- Lets the user of a hand pipette recalibrate: a fingernail pushes it 5 mm toward the spindle, which parts volume wheel and counter.
- Distances are from the spindle axis, depths from the top cap's underside.
- Guides: cap rails 8.2 mm apart, at 12.3–18.3 and 25–26 mm; ribs at depth 1.8. A screw boss begins at 28.4 mm.
- Nail access: slot through the 1 mm cap, 4.2 wide, from 13 to 21.6 mm.
- Clutch: 18.6 mm rim at depth 5.6, then a 40° cone rising inward to 70° radial furrows. At 6.5 mm radius their bottoms lie at depth 3.9. Push them down 1.4 mm against 4.5 N, and stop the clutch turning. Keep clear of the volume wheel's foot, 12.5 mm across, which turns above them.
- Pushed back, the part must stop 2 mm short at a rear rail and show in the cap's 2 × 2 mm window (23.5–25.5 mm). Before first use the window looks dark.
- Steam at 121 °C; 50,000 a year.

One push has to free the clutch, hold the counter and leave a lasting sign. I mould the slider in red PPSU, which bears steam and can carry a small spring latch.

- **Keel:** a 70° edge at depth 5.3 fits the furrow and holds it 1.4 mm down. It starts 0.3 mm above the cone's edge, so it rides up. The nose above it touches the cap, which takes the 4.5 N without bending the plate.
- **Plate:** 8 × 1.6 mm, with 0.1 mm of play on each side. Fully forward, its tail is out of the rear rails, and only the 6 mm front rails guide it. At the rear rails, 6.7 mm further back, it can then stand 0.1 + 6.7 × 0.2/6 = 0.32 mm aside, so a square corner opposite the latch could catch the rail by 0.32 − 0.1 = 0.22 mm on the way back. A 0.5 mm chamfer on that corner leads it in.
- **Latch:** an arm 8 mm long and 1 mm thick. Its barb springs in 0.4 mm at the rail; strain 1.5 × 1 × 0.4/8² = 0.9%. A sloped front lets it pass forward, and a square back stops the return.
- **Flag:** a hole lies under the window at first. Two millimetres forward, the red tail covers the window.
- **Tab:** 3.6 mm long in the 8.6 mm slot, so its ends limit travel to 5 mm. A 1.2 mm groove takes the nail.

CAD program (CadQuery, mm):

```python
"""Calibration slider. Pushed in, its keel rides up the clutch's cone and stays in a furrow, which holds the counter still.
Pushed back, it gets no further than its latch, and its red tail shows in the cap's window.
z is height, with the cap's underside at 100.1; y runs back from the spindle axis."""

from math import pi, radians, tan
import cadquery as cq

PLAY = 0.2  # across a running fit
SEAM = 0.1
STEPS = 50  # furrows round the clutch, one for each 0.02 microlitres
FLAGGED = 2
CALIBRATE = 5
DECLUTCH = 1.4
CAP_UNDER_H = 100.1
LABEL_H = 101.1
COUPLING_H = 96.5
COUPLING_FLANK = 35
CLUTCH_SLOPE = tan(radians(40))
SLIDE_H = 98.4
SLIDE_W = 8
SLIDE_T = 1.6
SLIDE_Y = 14
SLIDE_END = 28.2
TAIL_CHAMFER = 0.5  # leads the tail back in between the rear rails
NOSE_Y = 11.5
NOSE_W = 3
NOSE_L = 2.5
TAB_Y = 19.8
TAB_L = 3.6
TAB_W = 4
LATCH_Y = 27
LATCH_L = 8
LATCH_T = 1
LATCH_BARB = 0.5
FLAG_Y = 24.5
FLAG_W = 2


def block(xs, ys, hs):
    """A box between two limits on each axis."""
    (left, right), (front, back), (low, high) = xs, ys, hs
    return cq.Workplane("XY", origin=(left, front, low)).box(right - left, back - front, high - low, centered=False)


def gable_rise(d, flank):
    """Half the height of a face tooth on that diameter."""
    return pi * d / STEPS / 4 / tan(radians(flank))


KEEL_Y = NOSE_Y - CALIBRATE
KEEL_H = COUPLING_H - gable_rise(2 * KEEL_Y, COUPLING_FLANK) - DECLUTCH

top, half, shoulder = SLIDE_H + SLIDE_T, SLIDE_W / 2, KEEL_H + NOSE_W / 2 / tan(radians(COUPLING_FLANK))

nose = (
    cq.Workplane("XZ", origin=(0, NOSE_Y + NOSE_L, 0))
    .polyline([(0, KEEL_H), (NOSE_W / 2, shoulder), (NOSE_W / 2, CAP_UNDER_H), (-NOSE_W / 2, CAP_UNDER_H), (-NOSE_W / 2, shoulder)])
    .close()
    .extrude(NOSE_L)
)
keel_ramp = (
    cq.Workplane("YZ")
    .polyline([(NOSE_Y, KEEL_H), (NOSE_Y + 0.3, KEEL_H), (NOSE_Y, KEEL_H + 0.3 * CLUTCH_SLOPE)])
    .close()
    .extrude(1, both=True)
)
latch = (
    cq.Workplane("XY", origin=(0, 0, SLIDE_H))
    .polyline([(half - LATCH_T, LATCH_Y - LATCH_L), (half, LATCH_Y - LATCH_L), (half, LATCH_Y - 1), (half + LATCH_BARB, LATCH_Y - 0.2),
               (half + LATCH_BARB, LATCH_Y), (half - LATCH_T, LATCH_Y)])
    .close()
    .extrude(SLIDE_T)
)

slider = (
    nose.cut(keel_ramp)
    .union(block((-half, half), (SLIDE_Y, SLIDE_END), (SLIDE_H, top)).edges("|Z and <X and >Y").chamfer(TAIL_CHAMFER))
    .cut(block((half - 2 * LATCH_T, half), (LATCH_Y - LATCH_L, SLIDE_END), (SLIDE_H, top)))
    .union(latch)
    .cut(block((-FLAG_W / 2, FLAG_W / 2), (FLAG_Y - FLAGGED / 2 - PLAY, FLAG_Y + FLAGGED / 2), (SLIDE_H, top)))  # dark in the window, as the maker set it
    .union(block((-TAB_W / 2, TAB_W / 2), (TAB_Y - TAB_L / 2, TAB_Y + TAB_L / 2), (top, LABEL_H - SEAM)))
    .cut(block((-TAB_W / 2, TAB_W / 2), (TAB_Y - 0.6, TAB_Y + 0.6), (top, LABEL_H)))  # for a fingernail
)

result = slider
```
